This is the middle bone of a 90 mm prosthetic finger; 500 a year, as light as possible, washed daily.

Datum: the rear joint's axis, x to the tip, z to the back, finger straight.

- Rear joint: you straddle a knuckle of 4.9 mm radius, 12.4 mm wide, which has a 6 mm wide boss of 6.75 mm radius, only from -12° to 100°, counted from x toward z. The joint closes 92.5°. Hard bushes, 6.5 mm outside, press into you and bring 3.9 kN a side.
- Front joint at x = 27: the next bone's fork is 6.2 mm wide inside and closes 63°. A 5.5 × 6 mm bush presses into you and brings 2.4 kN.
- A link 2.5 mm thick pulls you rearward with 5.5 kN on a 3 mm pin at (7.2, -8.9).
- A second link, 2 mm thick, passes through you from (4.7, 1.5) to (29.8, -6.3), and swings.
- A return spring of 4.1 mm radius lies in the knuckle, round (-1, -0.2). Its leg bears on your rear wall at (5.1, -4.2), 3.8 mm off the middle on the thumb's side.
- The bone behind you has a cross bar from x = -6.5 to -5.3, with its underside at z = -3.9. Your lug passes it near full closing.
- Neighbouring fingers leave 20 mm of width.

Bearing pressure picks the material. In cheeks 1.7 mm thick the rear bushes press with 3,900 / (6.5 × 1.7) = 353 MPa. 7075-T6 yields at about 500 MPa and weighs a third of steel. It is milled from block and hard anodised against sweat.

The rear is a fork, 12.6 mm inside and 16 mm outside, so the knuckle has 0.1 mm of play on each side. The pin sits in a bead 8 mm wide, slotted 2.7 mm for the link, which gives 2,750 / (3 × 2.65) = 346 MPa. The bead is set 0.4 mm rearward of the hole, to leave 2.2 mm of wall where the pin pulls. The palm side flares down to meet it and spreads that pull into both cheeks.

The front narrows to a tongue 6 mm wide and 4.3 mm in radius, which holds the front bush. Its palm half is slotted for the second link; the back half, where the load bears, supports the bush over its full length. A tapered tab above it stops the next bone when straight.

A core 3.4 mm wide, open through slots at back and palm, lets the second link pass and swing.

The part in build123d (millimetres):

```python
"""Middle phalanx 90."""

import math
from bisect import bisect
from itertools import accumulate
from build123d import *

def polar(radius, angle, centre=(0, 0)):
    return (centre[0] + radius * math.cos(math.radians(angle)), centre[1] + radius * math.sin(math.radians(angle)))


SIZES = {85: (24, 22), 90: (27, 24)}  # finger size: middle and distal phalanx
RUN = 0.05  # play of a running face
SIDE = 0.1  # side play in a fork
SEAT_LEAD_IN = 0.15
TIGHT = {2: 0.015, 3: 0.015, 4: 0.01, 5.5: 0.02, 6.5: 0.02}  # by diameter: a pressed pin, barrel or bush is so much over its hole in aluminium
H8_UNDER = 0.01
EYE_PLAY = 0.08
PIN_1, PIN_2, LINK_PIN_L, KNUCKLE_PIN_L = 3, 2, 8, 6  # hardened pins of the first and the second link, ground to their press fit
LINK_1_T = 2.5
LINK_2_T = 2
SLOT_1, SLOT_2 = LINK_1_T / 2 + SIDE, LINK_2_T / 2 + SIDE  # half width of the slot that a link runs in
EYE_1, EYE_2 = 3.25, 1.75
KNUCKLE_HALF = 6.2
BOSS_HALF = KNUCKLE_PIN_L / 2
ANCHOR_2 = polar(4.9, 18)  # the second link's pin, from the middle joint
END_BORE = 4
BUSH_SEAT = 6.5
END_BUSH_D = 5.5
END_BUSH_L = 6
CAP_R = 5.5
CAP_RECESS = 5.75
MIDDLE_CHEEK, MIDDLE_ROOM, BOSS_ROOM, HOOD_GAP = 8, 5.1, 6.95, 0.15
CHEEK_ROOT, CHEEK_ROOT_R = (5.4, -2.4), 3.2  # where the cheeks run into the body
KEEL = -8.8  # the palm side flares from the cheeks down to the lug, and carries the first link's pull across
CORE_HALF, CORE_FLOOR, CORE_ROOF, CORE_CORNER, CORE_END = 1.7, -3.55, 4.4, 1.6, 17.8
LUG_1, LUG_2, BEAD_HALF = (7.2, -8.9), (2.8, -6.3), LINK_PIN_L / 2
BEAD_1, BEAD_1_R = (LUG_1[0] - 0.4, LUG_1[1]), 3.3  # the bead is thicker on the side that the link pulls to
BACK_SLOT, PALM_SLOT, LUG_STEP = 12, 12.2, -6.6
LUG_SLOPE = 25  # the lug's shoulder falls away, and passes the proximal phalanx's cross bar near full flexion
TONGUE_R, TONGUE_HALF, TAB_HALF, TAB_X = 4.3, END_BUSH_L / 2, 1.8, 1.6
DISTAL_CHEEK, DISTAL_R, DISTAL_ROOM = 5.5, 5.3, 4.9
DISTAL_HOLLOW = (3, -3, 3.2)  # half width, floor and roof; it ends just short of the pad
TIP_HALF, TIP_ROUND, NAIL_L, NAIL_Z, NAIL_T, NAIL_LIP = DISTAL_CHEEK, 8, 11, 3.9, 1.1, 0.4
PAD_L, PAD_Z, PAD_LIP, PAD_ROOF = 14.5, -0.4, 1.3, 2.6
PAD_POST_D = 4.2
PAD_POST_X = -7.8
PAD_POST_END = -3.2
POST_NECK, POST_GROOVE = 2, 1.6  # two grooves leave the post a head, behind which the pad snaps
SHORT_BARREL = (END_BORE - H8_UNDER, DISTAL_CHEEK + SIDE)  # it is pressed into the cheeks
END_SEAT = round(SHORT_BARREL[0] - TIGHT[END_BORE], 2)


def at(point, y=0):
    return Pos(point[0], y, point[1])


def outline(*corners):
    """A polygon; a corner (x, y, r) is rounded."""
    with BuildSketch(mode=Mode.PRIVATE) as sketch:
        with BuildLine():
            Polyline(*[c[:2] for c in corners], close=True)
        make_face()
        for x, y, r in [c for c in corners if len(c) > 2]:
            fillet(sketch.vertices().sort_by_distance((x, y, 0))[0], r)
    face = sketch.face()
    return face if face.normal_at().Z > 0 else -face


def slab(x0, x1, y0, y1, r=0):
    return outline(*[(x, y, r) if r else (x, y) for x, y in ((x0, y0), (x1, y0), (x1, y1), (x0, y1))])


def disc(centre, radius):
    return Face(Wire.make_circle(radius, Plane((*centre, 0))))


def arm(a, ra, b, rb):
    """Two circles and the tangents between them."""
    way = math.degrees(math.atan2(b[1] - a[1], b[0] - a[0]))
    off = math.degrees(math.acos((ra - rb) / math.dist(a, b)))
    with BuildSketch(mode=Mode.PRIVATE) as sketch:
        with BuildLine():
            ThreePointArc(*[polar(ra, way + t, a) for t in (off, 180, -off)])
            ThreePointArc(*[polar(rb, way + t, b) for t in (off, 0, -off)])
            for t in (off, -off):
                Line(polar(ra, way + t, a), polar(rb, way + t, b))
        make_face()
    face = sketch.face()
    return face if face.normal_at().Z > 0 else -face


def across(sketch, near=0, far=20, mode=Mode.ADD):
    """Extrudes a side view along the hinges, from near to far on both sides of the finger."""
    for start, amount in [(near, far - near), (-far, far - near)] if near else [(-far, 2 * far)]:
        extrude(Plane.XZ.offset(start) * sketch, amount=amount, dir=(0, -1, 0), mode=mode)


def upward(sketch, low, high, mode=Mode.ADD):
    """Extrudes a plan view from one height to another."""
    extrude(Plane.XY.offset(low) * sketch, amount=high - low, dir=(0, 0, 1), mode=mode)


def along(sketch, start, end, mode=Mode.ADD):
    """Extrudes a cross section (y, z) along the finger."""
    extrude(Plane.YZ.offset(start) * sketch, amount=end - start, dir=(1, 0, 0), mode=mode)


def lead_in(centre, d, y, size=SEAT_LEAD_IN):
    """Chamfers the mouth of a cross hole in the face at y."""
    with Locations(at(centre, y) * Rot(math.copysign(90, -y), 0, 0)):
        Cone(d / 2 - size, d / 2 + size, 2 * size, align=(Align.CENTER, Align.CENTER, Align.MAX), mode=Mode.SUBTRACT)


def hinge_bore(centre, d, half):
    """The seat of a bush or a barrel, with a lead-in at both faces."""
    across(disc(centre, d / 2), mode=Mode.SUBTRACT)
    for y in (half, -half):
        lead_in(centre, d, y)


def section(x, y0, y1, z0, z1, above, below, mid):
    """The outline across x, widest at height mid. Fullness 2 is an ellipse, 6 nearly a rectangle."""
    y, half, edges = (y0 + y1) / 2, (y1 - y0) / 2, []
    for high, power in ((z1 - mid, above), (z0 - mid, below)):
        turns = [k * math.pi / 400 for k in range(401)]
        rise = [abs(math.sin(t)) ** (2 / power) if 0 < k < 400 else 0 for k, t in enumerate(turns)]
        fine = [Vector(x, y + half * math.copysign(abs(math.cos(t)) ** (2 / power), math.cos(t)), mid + high * r) for t, r in zip(turns, rise)]
        run = [0, *accumulate((b - a).length for a, b in zip(fine, fine[1:]))]
        spots = [(bisect(run, s := run[-1] * k / 12) - 1, s) for k in range(1, 12)]
        points = [fine[0], *(fine[i] + (fine[i + 1] - fine[i]) * ((s - run[i]) / (run[i + 1] - run[i])) for i, s in spots), fine[-1]]
        ways = [Vector(0, 0, math.copysign(run[-1] / 12, way * high)) for way in (1, -1)]
        edges.append(Edge.make_spline(points, ways, parameters=list(range(13)), scale=False))
    return Wire(edges)


def even(rows, count):
    """Rows at even steps, on curves that pass through the given ones and never overshoot them."""
    steps = [math.hypot(b[0] - a[0], max(abs(v - u) for u, v in zip(a[1:5], b[1:5]))) for a, b in zip(rows, rows[1:])]
    rates = [[(v - u) / h for u, v in zip(a, b)] for a, b, h in zip(rows, rows[1:], steps)]
    slopes = [rates[0], *([2 * p * q / (p + q) if p * q > 0 else 0 for p, q in zip(a, b)] for a, b in zip(rates, rates[1:])), rates[-1]]
    out = []
    for i in range(count):
        s, k = i * sum(steps) / (count - 1), 0
        while k < len(steps) - 1 and s > steps[k]:
            s, k = s - steps[k], k + 1
        t, h = s / steps[k], steps[k]
        out.append([(1 + 2 * t) * (1 - t) ** 2 * a + t * (1 - t) ** 2 * h * p + t * t * (3 - 2 * t) * b + t * t * (t - 1) * h * q
                    for a, b, p, q in zip(rows[k], rows[k + 1], slopes[k], slopes[k + 1])])
    return out


def grown(rows, by):
    """The rows of a surface that lies so far outside."""
    def slope(k, i):
        a, b = rows[max(k - 1, 0)], rows[min(k + 1, len(rows) - 1)]
        return min(math.hypot(1, (b[i] - a[i]) / (b[0] - a[0])), 1.5)
    return [(r[0], *(r[i] + by * slope(k, i) * (-1 if i % 2 else 1) for i in range(1, 5)), *r[5:]) for k, r in enumerate(rows)]


def phalanx_skin(rows, by=0, mid=0.3):
    rows = grown([(x, -half, half, palm, back, *fullness) for x, half, palm, back, fullness in rows], by)
    return Solid.make_loft([section(*r, mid) for r in even(rows, 12 if len(rows) < 8 else 24)])


def middle_rows(size):
    end = SIZES[size][0]
    collar = [(-1, 8.15, KEEL, 7.7, (3.7, 2.9)), (1.9, 8.15, KEEL, 7.6, (3.6, 2.9)), (3.8, 8.15, KEEL, 6.8, (3.2, 2.9))]
    return [*collar, (6.5, 8, KEEL, 6.4, (2.9, 2.8)), (end - 14, 6.7, -7.6, 5.8, (2.5, 2.5)),
            (end - 9, 6, -5.6, 5.5, (2.5, 2.5)), (end - 3, 6, -5.3, 5.5, (2.7, 2.6)), (end + 3, 5.8, -5.2, 5.4, (3, 2.6))]


def distal_rows(size):
    end = SIZES[size][1]
    return [(-1, 5.7, -5.3, 5.4, (5, 3)), (4, 5.7, -5.3, 5.2, (5, 2.8)), (end - PAD_L, 5.6, -5.2, 4.8, (5, 2.6)), (end - 8, 5.6, -5, 4.4, (5, 2.6)), (end + 1, 5.6, -5, 4.3, (5, 2.6))]


def tip_plan(end, start, inset=0):
    """The fingertip from above: straight sides and a half ellipse."""
    with BuildSketch(mode=Mode.PRIVATE) as plan:
        with Locations((end - TIP_ROUND, 0)):
            Ellipse(TIP_ROUND - inset, TIP_HALF - inset)
        add(slab(end - 3 * TIP_ROUND, end - TIP_ROUND, -TIP_ROUND, TIP_ROUND), mode=Mode.SUBTRACT)
        add(slab(start, end - TIP_ROUND, inset - TIP_HALF, TIP_HALF - inset))
    return plan.face()


def pad_plug(end, gap=0):
    with BuildSketch(mode=Mode.PRIVATE) as plug:
        add(tip_plan(end, end - PAD_L + 1 + gap, PAD_LIP + gap))
        fillet(plug.vertices().group_by(Axis.X)[0], 1.6)
    return plug.face()


def link_outline(bar, eyes, radius, blend):
    """A bar between two eyes, blended into them."""
    with BuildSketch(mode=Mode.PRIVATE) as link:
        add([bar, *[disc(centre, radius) for centre in eyes]])
        corners = [v for v in link.vertices() if bar.faces()[0].outer_wire().distance_to(v) < 1e-4 and any(abs(math.dist((v.X, v.Y), c) - radius) < 1e-4 for c in eyes)]
        fillet(corners, blend)
    return link.face()


def second_link_eyes(size):
    return ANCHOR_2, (SIZES[size][0] + LUG_2[0], LUG_2[1])


def second_link_outline(size):
    """Its belly runs straight along the line of pull, and is hollowed just enough for the return spring; its hump shows in the slot on the back."""
    start, end = second_link_eyes(size)
    way = math.degrees(math.atan2(end[1] - start[1], end[0] - start[0]))
    off_line = lambda along_line, above: polar(above, way + 90, polar(along_line, way, start))
    back = [polar(1, 160, start), (6.6, 7.6, 2.6), (*off_line(13, 1.1), 8), polar(1, way + 90, end)]
    under = [polar(1, way - 90, end), (*off_line(8.3, -1), 3), (*off_line(4.3, 0.65), 4.4), off_line(0, -1.5)]
    return link_outline(outline(*back, *under), (start, end), EYE_2, 1.5)


def make_second_link(size):
    with BuildPart() as link:
        across(second_link_outline(size), far=LINK_2_T / 2)
        for centre in second_link_eyes(size):
            across(disc(centre, (PIN_2 + EYE_PLAY) / 2), mode=Mode.SUBTRACT)
    return link.part


def lug(centre, radius, foot):
    """The bead that holds a link's pin, on its web."""
    edge = 0.6
    across(arm(centre, radius - 0.1, foot, 0.9) + arm(centre, radius - 0.15, (centre[0] + 0.1, foot[1] + 1), radius - 0.1), far=BEAD_HALF - 0.05)
    bead = outline((0, -BEAD_HALF), (radius, -BEAD_HALF, edge), (radius, BEAD_HALF, edge), (0, BEAD_HALF))
    add(at(centre) * Rot(0, -60, 0) * Solid.revolve(bead, 360, Axis.Y))


def lug_hole(centre, d):
    """The pin is as long as the bead, and is pressed in flush."""
    across(disc(centre, d / 2), mode=Mode.SUBTRACT)
    across(disc(centre, d / 2 + SEAT_LEAD_IN), BEAD_HALF, mode=Mode.SUBTRACT)
    for y in (BEAD_HALF, -BEAD_HALF):
        lead_in(centre, d, y)


def make_middle(size):
    end = SIZES[size][0]
    dip, fork = (end, 0), KNUCKLE_HALF + SIDE
    with BuildPart() as phalanx:
        add(phalanx_skin(middle_rows(size)))
        across(outline((HOOD_GAP, 12), (HOOD_GAP, -5), (MIDDLE_ROOM, CHEEK_ROOT[1] - CHEEK_ROOT_R, 1), (MIDDLE_ROOM, -12), (end - 10.2, -12), (end - 7.6, -5), (end - 4.4, -2),
                       (end + TAB_X, -2), (end + TAB_X, 12)), far=MIDDLE_CHEEK, mode=Mode.INTERSECT)
        lug(BEAD_1, BEAD_1_R, (11.2, -5.6))
        # fork round the proximal knuckle
        across(disc((0, 0), CAP_R - 0.1) + arm((0, 0), CAP_R - 0.2, CHEEK_ROOT, CHEEK_ROOT_R), fork, MIDDLE_CHEEK)
        step = (MIDDLE_ROOM, LUG_STEP)
        across(disc((0, 0), MIDDLE_ROOM) + outline((-6, 0), (MIDDLE_ROOM, 0), step, polar(12, 180 + LUG_SLOPE, step)), far=fork, mode=Mode.SUBTRACT)
        across(disc((0, 0), BOSS_ROOM) & slab(-1, 8, -1.7, 8), far=BOSS_HALF + 0.5, mode=Mode.SUBTRACT)
        along(slab(-CORE_HALF, CORE_HALF, CORE_FLOOR, CORE_ROOF, CORE_CORNER), 0, CORE_END, Mode.SUBTRACT)
        # tongue of the end joint, with the tapered tab that stops it straight
        across(disc(dip, CAP_RECESS) + slab(end - 3, end + 4, 0, 12), TONGUE_HALF, mode=Mode.SUBTRACT)
        for way in (1, -1):
            upward(outline((end - TAB_X, way * TONGUE_HALF), (end + TAB_X, way * TAB_HALF), (end + 4, way * TAB_HALF), (end + 4, way * TONGUE_HALF)), 0, 12, Mode.SUBTRACT)
        across(disc(dip, TONGUE_R), far=TONGUE_HALF)
        # slots for the links
        upward(slab(-3, BACK_SLOT, -SLOT_2 - 0.1, SLOT_2 + 0.1, SLOT_2), 0, 12, Mode.SUBTRACT)
        upward(slab(PALM_SLOT, end + 8, -SLOT_2, SLOT_2, LINK_2_T / 2), -12, 0, Mode.SUBTRACT)
        across(slab(0, PALM_SLOT + 2, -14, LUG_1[1] + EYE_1 + 0.2), far=SLOT_1, mode=Mode.SUBTRACT)
        hinge_bore((0, 0), BUSH_SEAT, MIDDLE_CHEEK)
        hinge_bore(dip, END_BUSH_D, TONGUE_HALF)
        lug_hole(LUG_1, PIN_1)
    return phalanx.part


def post_grooves(end):
    """Side view of the two grooves under the head of the pad's post."""
    r, z = POST_GROOVE / 2, PAD_Z - POST_GROOVE / 2 - RUN
    first, second = [arm((end + PAD_POST_X + way * (POST_NECK / 2 + r), z), r, (end + PAD_POST_X + way * PAD_POST_D, z), r) for way in (1, -1)]
    return first + second


def make_distal(size):
    end = SIZES[size][1]
    fork = TONGUE_HALF + SIDE
    with BuildPart() as phalanx:
        add(phalanx_skin(distal_rows(size)))
        upward(tip_plan(end, 0), -9, 9, Mode.INTERSECT)
        across(slab(-1, 2.5, -9, -2), mode=Mode.SUBTRACT)
        across(disc((0, 0), DISTAL_R), fork, DISTAL_CHEEK)
        lug(LUG_2, EYE_2 + 0.1, (5.5, -4.4))
        # room for the tongue, with a flat bottom
        across((disc((0, 0), DISTAL_ROOM) & slab(-6, DISTAL_ROOM - 0.2, -6, 6)) + slab(-6, TAB_X + HOOD_GAP, 0, 9) + slab(-6, 0.9, -9, 0), far=fork, mode=Mode.SUBTRACT)
        along(slab(-DISTAL_HOLLOW[0], *DISTAL_HOLLOW, 2.05), 0, end - PAD_L - 0.8, Mode.SUBTRACT)
        across(slab(-1, LUG_2[0] + EYE_2 + 1.6, -12, LUG_2[1] + EYE_2 + 0.5), far=SLOT_2, mode=Mode.SUBTRACT)
        # nail, which stands out a little over the tip
        upward(disc((end - NAIL_L + 14, 0), 14), NAIL_Z, 9, Mode.SUBTRACT)
        upward(slab(end - TIP_ROUND, end + 2, -8, 8) - Pos(-NAIL_LIP, 0) * tip_plan(end, 0), -9, NAIL_Z - NAIL_T, Mode.SUBTRACT)
        # pocket, lip and headed post for the pad
        across(slab(end - PAD_L, end + 2, -9, PAD_Z), mode=Mode.SUBTRACT)
        upward(pad_plug(end), PAD_Z - 1, PAD_ROOF, Mode.SUBTRACT)
        upward(disc((end + PAD_POST_X, 0), PAD_POST_D / 2), PAD_POST_END, PAD_ROOF)
        across(post_grooves(end), mode=Mode.SUBTRACT)
        hinge_bore((0, 0), END_SEAT, DISTAL_CHEEK)
        lug_hole(LUG_2, PIN_2)
    return phalanx.part


middle, distal, second_link = [{size: make(size) for size in SIZES} for make in (make_middle, make_distal, make_second_link)]

result = middle[90]
```
